Please design the toothed wheel that drives a rubber track on a small tracked robot. Two a machine, 240 a year.

The track has a 60 mm pitch, measured at its steel cords, 6 outside its inner face. The belt is 16 thick. Each pitch has a hole for a tooth, 32 along the track and 20 wide. Guide horns leave a lane 24 wide along the middle.

At 100 rpm the track must run at 1.25 m/s or more, and at 175 N m it must pull at least 1.35 kN. The peak torque is 300 N m.

The wheel bolts to a hub with a 60 mm spigot and six M8 threads on an 86 circle. Grit and stones get between teeth and track, and the teeth must not stick out through the belt.

Speed and pull leave one tooth count. Twelve teeth give 1.2 m/s, which is too slow. Fourteen have a pitch radius of 134 mm and pull 1.31 kN, which is too weak. Thirteen give 1.3 m/s and 175 / 0.124 = 1.41 kN.

The rim that carries the belt lies 6 mm inside the pitch circle, at a radius of 118.1 mm. The teeth stand 14 mm above it, so they stay within the 16 mm belt. They narrow from about 24 mm at the rim to a rounded tip with a 7 mm flat, which lets them enter a 32 mm hole freely.

A flat profile suits laser cutting from 15 mm C45 plate. The plate leaves 2.5 mm each side in the holes, and C45 lets the teeth be hardened against grit.

A 60.4 mm bore centres it on the hub, with six 9 mm bolt holes. Six 44 mm windows take out about 1 kg.

The part in CadQuery (millimetres):

```python
"""Sprocket."""

from math import hypot, pi, sqrt
import cadquery as cq

CLEAR = {3: 3.4, 4: 4.5, 5: 5.5, 6: 6.6, 8: 9, 10: 11, 12: 13.5}
TRACK_PITCH = 60
CORD = 6
SPROCKET_TEETH = 13
SPROCKET_R = SPROCKET_TEETH * TRACK_PITCH / (2 * pi) - CORD
SPROCKET_T, TOOTH_H, SPROCKET_PCD = 15, 14, 86


root = sqrt(SPROCKET_R ** 2 - 12 ** 2)
tooth = (
    cq.Workplane("XY")
    .polyline([(root - 2, -13), (SPROCKET_R + TOOTH_H, -6), (SPROCKET_R + TOOTH_H, 6), (root - 2, 13)])
    .close()
    .extrude(SPROCKET_T / 2, both=True)
    .edges("|Z and >X")
    .fillet(4)
)

piece = cq.Workplane("XY").circle(SPROCKET_R).extrude(SPROCKET_T / 2, both=True)
for k in range(SPROCKET_TEETH):
    piece = piece.union(tooth.rotate((0, 0, 0), (0, 0, 1), k * 360 / SPROCKET_TEETH))

piece = (
    piece.edges("|Z")
    .filter(lambda e: abs(hypot(e.Center().x, e.Center().y) - SPROCKET_R) < 0.01)
    .fillet(0.8)
)

result = (
    piece.faces(">Z")
    .workplane(origin=(0, 0, 0))
    .hole(60.4)
    .faces(">Z")
    .workplane(origin=(0, 0, 0))
    .polarArray(SPROCKET_PCD / 2, 30, 360, 6)
    .hole(CLEAR[8])
    .faces(">Z")
    .workplane(origin=(0, 0, 0))
    .polarArray(80, 0, 360, 6)
    .hole(44)
)
```
